Between the cheeks of a robot's fork, 74 mm apart, a body tilts about a cross axis and carries the last joint, whose axis meets the first at right angles. Both are measured from their crossing point. On the far side a reducer output, 48 across with six M5 threads on 27, ends at 31 and drives the body. On the near side a trunnion with a 38 spigot and four M3 screws on 44 seats at 36; it brings in a shaft with a mitre gear. The last joint's reducer (flange 70, pilot 52, eight M3 on 62) seats at 49 and reaches 21 inward, onto an O-ring of 2.5 cord squeezed to 2, with the mating gear behind it. The gears, up to 25.4 across, run in grease. To set the tilt's zero, with the last axis straight out of the fork, a 3 mm key in a slot on top of the far cheek reaches across into the body. Driving torque peaks at 54 N m with 10 kg on the flange. Annual quantity 300.

The body hangs at the end of the arm, so it is aluminium A356. Sand casting gives the rounded outside and the crossing hollows; about 3 mm of stock lets each seat be milled true to the other axis.

It is a drum of 45 radius about the tilt axis, faced to 72 wide, which leaves 1 mm to each cheek. A neck 70 across rises to the last joint's seat.

The near side is bored 38 right across to a web 8 thick. The far reducer's output sits against that web in a recess 5 deep. Its six M5 screws go in from the near side, through the trunnion's bore, before the trunnion closes it. The second bore is 52 for the reducer's pilot, 23 deep to leave the O-ring its 2 mm, then 32, which passes the 25.4 mm gear. Two M8 × 1 ports, 22 apart opposite the neck, let grease in and air out. A 3 mm slot in the edge takes a setting key.

CAD program (CadQuery, mm):

```python
"""Wrist body."""

import math
import cadquery as cq

UP, DOWN, REAR, FAR, NEAR = (0, 0, 1), (0, 0, -1), (1, 0, 0), (0, 1, 0), (0, -1, 0)
DRILL_POINT = 140
LEAD_IN = 0.5  # chamfer on bores and spigots
MARK_WIDTH = 3
MARK_RUN_OUT = 4
MARK_REACH, MARK_DEPTH = 3, 6


def polar(radius, angle):
    return radius * math.cos(math.radians(angle)), radius * math.sin(math.radians(angle))


def bolt_circle(pcd, count, start=0):
    return [polar(pcd / 2, start + 360 * k / count) for k in range(count)]


def turned(profile, plane, spots=((0, 0),)):
    """The solids that a profile of (radius, height) sweeps round the plane's normal at each spot."""
    tool = cq.Workplane("XZ").polyline(profile).close().revolve(360, (0, 0, 0), (0, 1, 0)).val()
    return cq.Workplane(plane).pushPoints(spots).eachpoint(lambda at: tool.moved(at), True)


def bore(d, depth):
    """The profile of a bore with a lead-in."""
    return [(0, 0), (d / 2 + LEAD_IN, 0), (d / 2, -LEAD_IN), (d / 2, -depth), (0, -depth)]


def tapped(d, depth, pitch):
    """The profile of a blind tapped hole; depth is that of the thread."""
    drill_r = (d - pitch) / 2
    drill_depth = depth + 3 * pitch
    tip = drill_depth + drill_r / math.tan(math.radians(DRILL_POINT / 2))
    return [(0, 0), (d / 2, 0), (d / 2, -depth), (drill_r, -depth), (drill_r, -drill_depth), (0, -tip)]


J6_FLANGE_D, J6_PCD, J6_SCREWS, J6_BODY_D, J6_BACK = 70, 62, 8, 52, -21
J5_OUTPUT_D, J5_OUTPUT, J5_OUTPUT_PCD, J5_OUTPUT_SCREWS = 48, 17.5, 27, 6
GROOVE_DEPTH = 2
SMALL_PLUG = 8
FORK_GAP = 37
J5_SEAT_Y = 48.5
WRIST_R, WRIST_SIDE, J6_SEAT_Z, TRUNNION_SPIGOT = 45, FORK_GAP - 1, 49, 38
J5_OUTPUT_Y, WRIST_WEB = J5_SEAT_Y - J5_OUTPUT, 8
TRUNNION_SPOTS = bolt_circle(44, 4, 45)
J6_SEAT = cq.Plane((0, 0, J6_SEAT_Z), REAR, UP)
TRUNNION_SEAT = cq.Plane((0, -WRIST_SIDE, 0), REAR, NEAR)
J5_OUTPUT_SEAT = cq.Plane((0, WRIST_SIDE, 0), REAR, FAR)
PLUG_FACE = cq.Plane((0, 0, -WRIST_R), REAR, DOWN)

# outside
wrist = (
    cq.Workplane("XZ", origin=(0, 50, 0))
    .circle(WRIST_R)
    .extrude(100)
    .union(cq.Workplane("XY").circle(J6_FLANGE_D / 2).extrude(60))
    .edges("not (%LINE or %CIRCLE)")
    .fillet(3)
)

# machined faces
wrist = wrist.intersect(
    cq.Workplane("XY")
    .box(100, 2 * WRIST_SIDE, 100, centered=(True, True, False))
    .translate((0, 0, J6_SEAT_Z - 100))
)

# bores
wrist = (
    wrist.cut(turned(bore(J6_BODY_D, GROOVE_DEPTH - J6_BACK), J6_SEAT))
    .cut(cq.Workplane(J6_SEAT).circle(32 / 2).extrude(5 - J6_SEAT_Z))
    .cut(turned(bore(TRUNNION_SPIGOT, WRIST_SIDE + J5_OUTPUT_Y - WRIST_WEB), TRUNNION_SEAT))
    .cut(turned(bore(J5_OUTPUT_D, WRIST_SIDE - J5_OUTPUT_Y), J5_OUTPUT_SEAT))
)

# M3 threads for the J6 case and the trunnion
wrist = wrist.cut(
    turned(tapped(3, 8, 0.5), J6_SEAT, bolt_circle(J6_PCD, J6_SCREWS, 180 / J6_SCREWS))
).cut(turned(tapped(3, 8, 0.5), TRUNNION_SEAT, TRUNNION_SPOTS))

# M5 clearance holes for the J5 output
wrist = wrist.cut(
    cq.Workplane("XZ", origin=(0, J5_OUTPUT_Y, 0))
    .pushPoints(bolt_circle(J5_OUTPUT_PCD, J5_OUTPUT_SCREWS, 180 / J5_OUTPUT_SCREWS))
    .circle(5.5 / 2)
    .extrude(WRIST_WEB)
)

# grease inlet and vent of the mitre gears
wrist = (
    wrist.copyWorkplane(cq.Workplane(PLUG_FACE))
    .pushPoints(bolt_circle(22, 2, 90))
    .cboreHole(SMALL_PLUG, 10, 1, WRIST_R - TRUNNION_SPIGOT / 2 + 1)
)

# zero mark, milled into the face from its rim
mark_length = MARK_REACH + MARK_RUN_OUT + MARK_WIDTH / 2
wrist = wrist.cut(
    cq.Workplane("XZ", origin=(0, WRIST_SIDE, 0))
    .center(WRIST_R - MARK_REACH + mark_length / 2, 0)
    .slot2D(mark_length, MARK_WIDTH)
    .extrude(MARK_DEPTH)
)

result = wrist
```
